In a toy's gearbox one gear swings between two others on a zinc rocker. We need the pin it turns on.

Datum: the gearbox's middle plane, x along the pin. The rocker has a through hole of 1.98 mm from x −12.95 to −9.6, and the pin must sit fast in it. A small coil spring, 2.4 mm inside, fills x −9.6 to −7.4 and pushes the gear away from the rocker with about 1.3 N. The acetal gear follows, bore 2.08 mm, x −7.4 to −0.4, and the pin has to keep it on. Another gear's disc turns at x 0.8; stay clear of it. A steel plate lies at x −13.

Worst load, with the mechanism jammed: 23 N at x −5.4 and 7.7 N at x −1.65. The gear runs at about 1,070 rpm, greased. 50,000 a year.

The pin is a cantilever from the rocker's face at x −9.6. With both forces in line the moment there is 23 × 4.2 + 7.7 × 8 = 158 N mm, and a 2 mm round sees 158/0.785 = 201 MPa. Cold-heading steel C10C, worked hard by drawing, takes that without heat treatment. The surface can stay soft too, since only acetal runs on it.

Heading forms the collar that keeps the gear on: 3.4 mm across and 0.8 mm high, with its inner face at x −0.4. It ends at x 0.4, so the neighbouring disc passes 0.4 mm away.

The shank is 2 mm all along. That gives the gear 0.08 mm of play, passes freely through the spring and presses into the 1.98 mm hole over 2.6 mm. The tip is chamfered to enter the hole and stops 0.5 mm short of the plate.

CAD program (build123d, mm):

```python
"""Swing pin. It is built along z, which is the brief's x; z = 0 is the gearbox's middle plane."""

from build123d import *

ADD = Mode.ADD
BOX_HALF = 13
END_PLAY = 0.2
HUB_LEFT = -BOX_HALF + END_PLAY
SHAFT_D = 2
SWING_PLANE = (-2.9, -0.4)


def view(axis, at):
    """The sketch plane square to an axis: "x" shows y and z, "y" shows x and z, "z" shows x and y. A plane of one's own is offset."""
    if isinstance(axis, Plane):
        return axis.offset(at)
    return Plane.XZ.offset(-at) if axis == "y" else {"x": Plane.YZ, "z": Plane.XY}[axis].offset(at)


def heading(axis, start, end):
    return (view(axis, end).origin - view(axis, start).origin).normalized()


def outline(points, r=0):
    """A polygon with corners of radius r; a third number gives a corner its own radius."""
    with BuildSketch() as sketch:
        Polygon(*(p[:2] for p in points), align=None)
        for p in points:
            if radius := p[2] if len(p) > 2 else r:
                fillet(sketch.vertices().sort_by_distance((*p[:2], 0))[0], radius)
    return sketch.sketch


def turned(axis, spots, profile, mode=ADD):
    """Revolves a profile of (radius, place along the axis) at each spot."""
    section = Plane.XZ * outline(profile)
    with BuildPart() as lump:
        revolve(section, Axis.Z)
    for p in spots:
        add(Plane(view(axis, 0).from_local_coords(p), x_dir=view(axis, 0).x_dir, z_dir=heading(axis, 0, 1)).location * lump.part, mode=mode)


ORIGIN = [(0, 0)]
SWING_PIN_PROFILE = [(0, HUB_LEFT + 0.3), (0.7, HUB_LEFT + 0.3), (SHAFT_D / 2, HUB_LEFT + 0.6), (SHAFT_D / 2, SWING_PLANE[1]), (1.7, SWING_PLANE[1]), (1.7, SWING_PLANE[1] + 0.8, 0.2), (0, SWING_PLANE[1] + 0.8)]

with BuildPart() as pin:
    turned("z", ORIGIN, SWING_PIN_PROFILE)

result = pin.part
```
